This vane tells a pool cleaning robot whether it is moving: water tilts it under way, and it stands up when the robot stops at a wall. Heights are above its pivot axis; x runs along that axis from the robot's middle.

- It plugs onto a shaft end, 6.6 mm square, with a shoulder at x = 95.85. Two barbs on opposite faces, 0.6 mm proud, catch at x = 102.15; the tip ends at 105.4.
- The shaft's counterweight rights it with 12.8 N mm × sine of the tilt.
- At 10 m/min it must tilt by at least 20°. Stops act at 30° each way.
- The cover below is 39 mm high at x = 44, 35 at 60 and 23.2 at 86. Outside x = 90 it has an open pocket, 42 wide, with its floor at -8.5. A hand-turned knob, 55 high, and its collar end at x = 28.
- The top may be 190 mm high.
- Sun, chlorinated water; 30,000 a year.

Holding 20° takes 12.8 × sin 20° = 4.4 N mm. At 10 m/min the water presses with about 17 Pa on a flat plate, so the area has to sit high, where its lever is long. The blade has about 5,000 mm², most of it between 65 and 135 mm up, which gives some 6.7 N mm when upright.

It is moulded in PP, which is slightly lighter than water, so the blade's own weight does not pull it over. The lower edge slopes up toward the middle to clear the cover, and the blade stops at x = 35, beside the collar. It clears the cover by 4 mm at 20°. The socket's 0.2 mm of play lets the blade lean nearly 2° past the 30° stop, and even there it clears by 1.1 mm: at x = 86 the edge is 29.4 mm up, and 29.4 × cos 32° − 1.2 × sin 32° = 24.3 mm, against 23.2. This is why the lower edge's corner at x = 92.5 is 24.5 mm up: at 22.5 mm the edge would pass only 0.1 mm over the cover at the stop, and with the play it would strike it, 0.4 mm too low.

The blade is 2.4 mm thick. Six cross ribs on each side and a thicker outer edge stiffen it. The Ø14 hub has a 6.8 mm square hole with a step at x = 102, behind which the barbs catch. The mould parts through the blade, and one slide forms the socket.

The model, in CadQuery:

```python
"""Fin. A ribbed vane that the water tilts while the cleaner travels. Its origin lies on the pivot, in the middle of the cleaner."""

import cadquery as cq

FIN_T = 2.4
FIN_HUB_D = 14
FIN_HUB_X = 96
FIN_HUB_L = 11.5
FIN_TIP, FIN_RIB_PITCH, FIN_RIB_H = (80, 135.5), 15, 4
FIN_RIBS = [(68, 95.5), (44, 92.5), (39, 89.5), (40, 86.5), (44, 83.5), (55, 80.5)]
PLUG_W = 6.6
CATCH_X = 102


outer = FIN_HUB_X + FIN_HUB_L - 0.5

# Half of the vane, from its middle plane to one side
half = (
    cq.Workplane("XZ")
    .moveTo(FIN_HUB_X + 0.5, 4)
    .lineTo(outer, 4)
    .lineTo(*FIN_TIP)
    .spline([(66, 135.5), (52, 131), (40, 118), (35, 95)], tangents=[(-1, 0.1), (0, -1)], includeCurrent=True)
    .lineTo(35, 67.5)
    .lineTo(92.5, 24.5)
    .close()
    .extrude(FIN_T / 2)
    .edges(cq.selectors.BoxSelector((34, -1, 20), (93, -0.1, 70)))
    .fillet(12)
)
edge = (
    cq.Workplane("XZ")
    .polyline([(outer - 2.4, 4), (outer + 0.2, 4), (FIN_TIP[0] + 0.6, FIN_TIP[1] - 1.5), (FIN_TIP[0] - 1.8, FIN_TIP[1] - 1.5)])
    .close()
    .extrude(3, taper=3)
)
half = half.union(edge)
for k, (x0, x1) in enumerate(FIN_RIBS):
    rib = (
        cq.Workplane("XZ")
        .center((x0 + x1) / 2, 48.5 + k * FIN_RIB_PITCH)
        .slot2D(x1 - x0, 2.4)
        .extrude(FIN_T / 2 + FIN_RIB_H, taper=4)
    )
    half = half.union(rib)

# The hub, with the bore for the catch and the square hole for the plug
hub = cq.Workplane("YZ", origin=(FIN_HUB_X, 0, 0)).circle(FIN_HUB_D / 2).extrude(FIN_HUB_L)
bore = cq.Workplane("YZ", origin=(CATCH_X, 0, 0)).circle(10.5 / 2).extrude(FIN_HUB_L, taper=-1)
socket = cq.Workplane("YZ", origin=(FIN_HUB_X - 1, 0, 0)).rect(PLUG_W + 0.2, PLUG_W + 0.2).extrude(FIN_HUB_L)

fin = half.mirror("XZ", union=True).union(hub).cut(bore).cut(socket)

result = fin
```
